A frameless motor needs a body that makes it a unit which can be run on the bench, then screwed to a reducer. Datum: the reducer's rear face, z away from it.

- Reducer: recess 139 mm across, 3 mm deep; six M5 threads on a 148.6 mm circle.
- Stator: 132 x 40 mm, z 8.5 to 48.5; end windings to z 55. Air gap 0.6 mm.
- Front shield, pressed in, carries the rotor's front bearing: 133.5 mm rim, 3 mm thick, from z -2.5.
- Rear bearing: 55 mm outside, 6 mm wide, from z 57.
- At z 68: a 94 mm brake, three M4 on an 84 mm circle; round it, from z 66, a heat ring of 95 mm bore, three M3 on a 103 mm circle.
- Three 5 mm phase leads and a thermistor lead leave the rear winding along the axis at radius 60 mm.
- Angles, anticlockwise from a heat ring screw, seen from behind: phase leads 60, 180 and 300 degrees, thermistor lead 278, a brake screw and a reducer thread 90.
- Stay within 162 mm diameter.
- Peak torque 13.6 N m. 300 a year.

An air gap of 0.6 mm leaves little for errors, so the shield seat, stator seat and bearing seat must share one axis. The reducer pilot shares it too, to line the rotor up with the reducer. That makes it a turned piece, with all four cut in one chucking. 6061 also carries the heat of the stator and the heat ring to the reducer.

The outside is 139 mm, which leaves a 3.5 mm wall round the stator. Torque hardly matters: 13.6 / (6 x 0.0743) = 31 N at each flange screw. The flange is 6 mm thick and ends at 158 mm diameter.

The stator slides in from the front against a 2 mm rim and is bonded there. Behind it an 11 mm floor holds the bearing in a 6 mm pocket and gives the brake's screws their thread. A 2 mm step at the back centres the heat ring.

The leads go ahead of the stator as it slides in, so four 10 mm slots are milled through the floor and left open at the rim.

CAD program (FreeCAD, mm):

```python
"""Large motor shell. Here z = 0 is the reducer's output face; the brief's datum, its rear face, is z = 90."""

import math
import FreeCAD as App
import Part
from FreeCAD import Vector

Z = Vector(0, 0, 1)
PITCH = {3: 0.5}
CLEAR = {5: 5.5}
HEAD = {5: 8.5}
BOND = 0.05  # play of a bonded seat
PILOT_PLAY = 0.06
BEARING_PLAY = 0.02

# Arm end
bearing_d, bearing_w = 55, 6
collar = 4
floor = 11
brake_m, brake_r = 4, 42
stand_r = 51.5
lead, lead_slot = 5, 10

# Large size
long = 90
shell, shell_flange, shell_m, shell_r, shell_n = 139, 6, 5, 74.3, 6
stator, stack, winding = 132, 40, 6.5

RECESS = 3
STATOR_RIM = 2
SHIELD_T, SHIELD_STEP = 3, 1.5
HEAT_RING_BORE, HEAT_RING_LEDGE = 95, 2
LEAD_ANGLE = 60
BRAKE_ANGLE = 90
SENSOR_ANGLE = 278

# heights above the reducer's output face
shield_z = long - RECESS + 0.5
rotor_z = long + 2.5 + collar
stator_z = rotor_z + 2
floor_z = stator_z + stack + winding + 2
root_r = (stator - lead) / 2 - STATOR_RIM - 1.5  # the leads leave the end winding's face, inside its rim
back_z = floor_z + floor


def circle(r, count, z=0.0, start=0.0):
    angles = [math.radians(start + k * 360 / count) for k in range(count)]
    return [Vector(r * math.cos(a), r * math.sin(a), z) for a in angles]


def turned(points):
    """Revolves the outline (radius, z) about z."""
    outline = [Vector(r, 0, z) for r, z in points]
    section = Part.Face(Part.makePolygon(outline + outline[:1]))
    return section.revolve(Vector(0, 0, 0), Z, 360)


def core_drill(d):
    return round((d - PITCH[d]) * 10 + 0.01) / 10


def shell_outline():
    """Outside and inside, both from the reducer to the back."""
    r, flange = shell / 2, shell_r + HEAD[shell_m] / 2 + 0.3
    mouth, bore, seat, race = (stator + SHIELD_STEP) / 2, (stator + BOND) / 2, stator_z + stack, (bearing_d + BEARING_PLAY) / 2
    pilot, ledge = (HEAT_RING_BORE - PILOT_PLAY) / 2, back_z - HEAT_RING_LEDGE
    outside = [(r - 0.5, shield_z), (r - PILOT_PLAY / 2, shield_z + 0.5), (r - PILOT_PLAY / 2, long),
               (flange, long), (flange, long + shell_flange), (r, long + shell_flange),
               (r, ledge), (pilot, ledge), (pilot, back_z - 0.4), (pilot - 0.4, back_z)]
    inside = [(mouth + 0.3, shield_z), (mouth, shield_z + 0.3), (mouth, shield_z + SHIELD_T),
              (bore + 0.3, shield_z + SHIELD_T), (bore, shield_z + SHIELD_T + 0.3), (bore, seat),
              (bore - STATOR_RIM, seat), (bore - STATOR_RIM, floor_z), (race + 0.5, floor_z), (race, floor_z + 0.5),
              (race, floor_z + bearing_w), (bearing_d / 2 - 1.5, floor_z + bearing_w), (bearing_d / 2 - 1.5, back_z)]
    return outside, inside


LEAD_ANGLES = [LEAD_ANGLE + 120 * k for k in range(3)]


def shell_holes():
    flange = [Part.makeCylinder(CLEAR[shell_m] / 2, shell_flange, p, -Z)
              for p in circle(shell_r, shell_n, long + shell_flange, 180 / shell_n)]
    brake = [Part.makeCylinder(brake_m / 2, floor, p, -Z) for p in circle(brake_r, 3, back_z, BRAKE_ANGLE)]
    r, core, thread, depth = 3 / 2, core_drill(3) / 2, 6.8, 7.8
    hole = turned([(0, 0), (r, 0), (r, -thread), (core, -thread), (core, -depth), (0, -depth)])
    board = [hole.translated(p) for p in circle(stand_r, 3, back_z - HEAT_RING_LEDGE)]
    return flange + brake + board


def shell_slots():
    """Through the floor, in line with the stator's leads, which go ahead of it as it slides in."""
    z, w, rim = floor_z - 1, lead_slot / 2, shell / 2 + lead_slot / 2
    start, end = Vector(root_r, w, z), Vector(root_r, -w, z)
    root = Part.Arc(start, Vector(root_r - w, 0, z), end).toShape()
    sides = Part.makePolygon([end, Vector(rim, -w, z), Vector(rim, w, z), start])
    profile = Part.Face(Part.Wire([root] + sides.Edges))
    slot = profile.extrude(Vector(0, 0, back_z - z))
    return [slot.rotated(Vector(0, 0, 0), Z, angle) for angle in [*LEAD_ANGLES, SENSOR_ANGLE]]


def make_large_motor_shell():
    outside, inside = shell_outline()
    piece = turned(outside + inside[::-1])
    piece = piece.cut(shell_holes())
    return piece.cut(shell_slots())


result = make_large_motor_shell()
Part.show(result)
```
